A jack's overload valve is a ball held shut by a coil spring. This part loads the spring and sets the pressure at which the valve opens. It is set once, on the test bench.
- Depths from the port's mouth: tapped M10 × 1 to 18.5 mm, then a 7.5 mm bore from 20.5 mm.
- The spring is 7.2 mm outside and 4.4 mm inside, with a rate of 28.7 N/mm. Its outer end lies 27.1 mm deep at the setting.
- The setting is 640 bar on a 1.5 mm seat, so 113 N.
- A sealing plug later fills the first 8 mm.
- Oil at reservoir pressure surrounds the spring and must not get out while the valve is being set.
- Yearly need: 4,000.

With only 113 N to hold, strength doesn't matter. Free-cutting steel turns quickly, and zinc protects it.

The fine thread does the real work. One turn moves the spring 1 mm, which is 28.7 N or about 160 bar, so a sixteenth of a turn sets it to 10 bar. A 1.5 mm pitch would make each turn half as coarse again.

A peg 4 mm thick and 5 mm long keeps the spring central, and the 7.3 mm shoulder behind it takes the spring's end. The shank has a groove for a 5 × 1.5 O-ring that seals in the bore during setting.

The shank is 10 mm long and the thread 8 mm. The outer end then lies 9 mm deep, 1 mm clear of the plug. A screwdriver slot 1.6 mm wide and 2 mm deep turns it, as there is no room for a head.

The part in FreeCAD (millimetres):

```python
"""Overload screw.

z = 0 is the shoulder that takes the spring's end, 27.1 mm deep in the port
at the setting; z rises towards the port's mouth.
"""

import FreeCAD as App
import Part
from FreeCAD import Vector

COLLAR_D = 97
PORT_THREAD = 10
LEAD_IN = 1
TIP_D = 7.3
TIP_PEG = 5
TIP_GROOVE = 5.1
TIP_GROOVE_W = 2
TIP_GROOVE_Z = 1.5
ADJUSTER_TIP, ADJUSTER_L, SLOT_W, SLOT_DEPTH = 10, 18, 1.6, 2
PEG_D = 4


def rod(d, z0, z1):
    return Part.makeCylinder(d / 2, z1 - z0, Vector(0, 0, z0))


def groove(piece, d, z0, z1):
    """Turns the piece down to d between two heights."""
    waste = rod(2 * COLLAR_D, z0, z1).cut(rod(d, z0, z1))
    return piece.cut(waste)


def valve_screw(tip, length):
    """Its peg centres the overload spring."""
    thread = rod(PORT_THREAD, tip, length)
    rims = [e for e in thread.Edges if isinstance(e.Curve, Part.Circle)]
    thread = thread.makeChamfer(LEAD_IN, rims)
    screw = thread.multiFuse([rod(TIP_D, 0, tip), rod(PEG_D, -TIP_PEG, 0)]).removeSplitter()
    return groove(screw, TIP_GROOVE, TIP_GROOVE_Z, TIP_GROOVE_Z + TIP_GROOVE_W)


screw = valve_screw(ADJUSTER_TIP, ADJUSTER_L)  # M10x1
slot = Part.makeBox(2 * PORT_THREAD, SLOT_W, SLOT_DEPTH,
                    Vector(-PORT_THREAD, -SLOT_W / 2, ADJUSTER_L - SLOT_DEPTH))

result = screw.cut(slot).removeSplitter()
Part.show(result)
```
